- A shallow suction box under a work table holds cloth flat. This part connects the box to its blower hose.
- The box floor is 1.2 mm sheet steel with a round hole of 35 mm. The part stands on the underside, centred on the hole.
- The hose has a 38 mm bore and is pushed on from below.
- Light suction, dry air with some lint; the hose is pulled off for cleaning.
- Nothing limits the length downward within 100 mm.
- Yearly need: 60.

This is a short pipe, so it is sawn from stock tube. Mild steel S235 can be welded to the sheet-steel floor, which gives an airtight joint with no flange or seal.

The outside is 38.1 mm, a stock size that fits the hose tightly. The wall is 1.5 mm, close to the 1.2 mm floor, so both edges heat alike in welding. That leaves a bore of 35.1 mm, practically flush with the 35 mm hole, so there is no step to collect lint.

A length of 35 mm gives the hose almost one diameter of grip. The spigot is powder-coated.

CAD program (build123d, mm):

```python
"""Suction spigot, drawn where it sits in the machine: z = 0 is the table top, z points up.

Its upper end, on the underside of the box floor, is centred on (200, 0, -57).
"""

from build123d import *

Z = Vector(0, 0, 1)
CUT, UPWARD = Mode.SUBTRACT, (Align.CENTER, Align.CENTER, Align.MIN)


def aim(point, way, across=None):
    """A frame at point whose z runs along way."""
    return Location(Plane(origin=point, z_dir=way, x_dir=across))


TUBE_WALL = 1.5
TABLE_T = 12
SUCTION_DEPTH = 45
SPIGOT_AT, SPIGOT_D, SPIGOT_L = (200, 0), 38.1, 35


def peg(points, way, d, length, mode=Mode.ADD):
    """Cylinders from each point along way."""
    with Locations(*[aim(p, way) for p in points]):
        Cylinder(d / 2, length, align=UPWARD, mode=mode)


def drill(points, way, d, depth):
    peg(points, way, d, depth, CUT)


with BuildPart() as spigot:
    peg([(*SPIGOT_AT, -TABLE_T - SUCTION_DEPTH)], -Z, SPIGOT_D, SPIGOT_L)
    drill([(*SPIGOT_AT, -TABLE_T - SUCTION_DEPTH)], -Z, SPIGOT_D - 2 * TUBE_WALL, SPIGOT_L)

result = spigot.part
```
